This block joins a jack's ram to the two plates that pull its lifting arm. The datum is where the ram's axis crosses the plates' pivot axis.

- The ram ends in a 25 mm shoulder with a 12 mm tip, 12 mm long. The shoulder bears 15 mm behind the datum and pushes with up to 75 kN.
- A 3.2 mm split pin, upright, 9 mm behind the datum, keeps the tip in.
- The plates are 8 mm thick with 22 mm eyes, centred 38.5 mm to each side. They swing slowly under load. Each eye is counterbored 32 mm wide and 3 mm deep on its outer face.
- The arm's flanks pass 43 mm from the middle.
- Two return springs hook on 6 mm posts, 17.5 mm to each side and 10 mm in front of the datum.
- 4,000 a year, greased.

The block is a short beam, pushed in the middle and held at both ends. Each side takes 37.7 kN at 37 mm, or 1.4 kN·m. The body is 30 mm deep along the ram and 25 mm high. Where the ram's hole thins it, the front face sees about 450 MPa in tension and the rear face about 600 MPa in compression, so the material is 42CrMo4, hardened and tempered.

The trunnions are turned in one piece with the body. The counterbore leaves 5 mm of eye to bear on them, at about 340 MPa, which also calls for a hard, ground surface. A circlip sits in each counterbore, and the trunnions end 42.4 mm from the middle, just inside the flanks.

The hole for the ram's tip is 13 mm deep, deeper than the tip, so the shoulder takes the thrust and the split pin only keeps the parts together. The post holes are blind, 10.5 mm deep.

The part in OpenSCAD (millimetres):

```openscad
// Link block.

$fn = 96;

eps = 0.01;

SIDES = [-1, 1];
POINT = tan(31);  // depth of a 118 degree drill point over its radius
PLAY = 0.1;  // of a pin in a reamed hole
CLIP = [21, 1.2];  // DIN 471: groove and ring thickness for a 22 mm shaft
CLIP_END = 2.8;  // of a pin, from the start of its circlip groove
CLIP_WELL = 3;  // depth of a counterbore that sinks the clip
ARM_W = 94;
CRANK_D = 22;
CHEEK_Y = 30;
CONNECTOR_T = 8;
CONNECTOR_Y = (CHEEK_Y + ARM_W / 2) / 2;
RAM_TIP = 12;
CROSSHEAD_X = 30;
CROSSHEAD_Z = 25;
RAM_PIN_X = 9;
RAM_PIN_D = 3.2;
POST_Y = 17.5;
POST_D = 6;
POST_X = -10;
POST_SUNK = 10.5;
TRUNNION_NECK = CONNECTOR_Y + CONNECTOR_T / 2 - CLIP_WELL + 0.1;

// A drilled hole with its point, down from the origin.
module hole(d, depth) {
    rotate_extrude()
        polygon([
            [0, eps], [d / 2, eps],
            [d / 2, -depth], [0, -depth - d / 2 * POINT],
        ]);
}

// A pin along Y with a circlip groove at each end, half from its middle.
module clip_pin(d, half) {
    r = (d - PLAY) / 2;
    groove_d = CLIP[0];
    ring_t = CLIP[1];
    groove_end = half + ring_t + 0.1;
    end = half + CLIP_END;
    rotate([-90, 0, 0])
        rotate_extrude()
            for (m = [0, 1])
                mirror([0, m, 0])
                    polygon([
                        [0, 0], [r, 0], [r, half],
                        [groove_d / 2, half], [groove_d / 2, groove_end],
                        [r, groove_end], [r, end - 0.3], [r - 0.3, end], [0, end],
                    ]);
}

module crosshead_holes() {
    translate([CROSSHEAD_X / 2, 0, 0])
        rotate([0, 90, 0])
            hole(RAM_TIP + PLAY, RAM_TIP + 1);
    translate([RAM_PIN_X, 0, CROSSHEAD_Z / 2])
        hole(RAM_PIN_D, CROSSHEAD_Z + 1);
    for (s = SIDES)
        translate([POST_X, s * POST_Y, CROSSHEAD_Z / 2])
            hole(POST_D, POST_SUNK);
}

module block() {
    difference() {
        union() {
            cube([CROSSHEAD_X, 2 * CONNECTOR_Y - CONNECTOR_T - 0.6, CROSSHEAD_Z], center = true);
            clip_pin(CRANK_D, TRUNNION_NECK);
        }
        crosshead_holes();
    }
}

block();
```
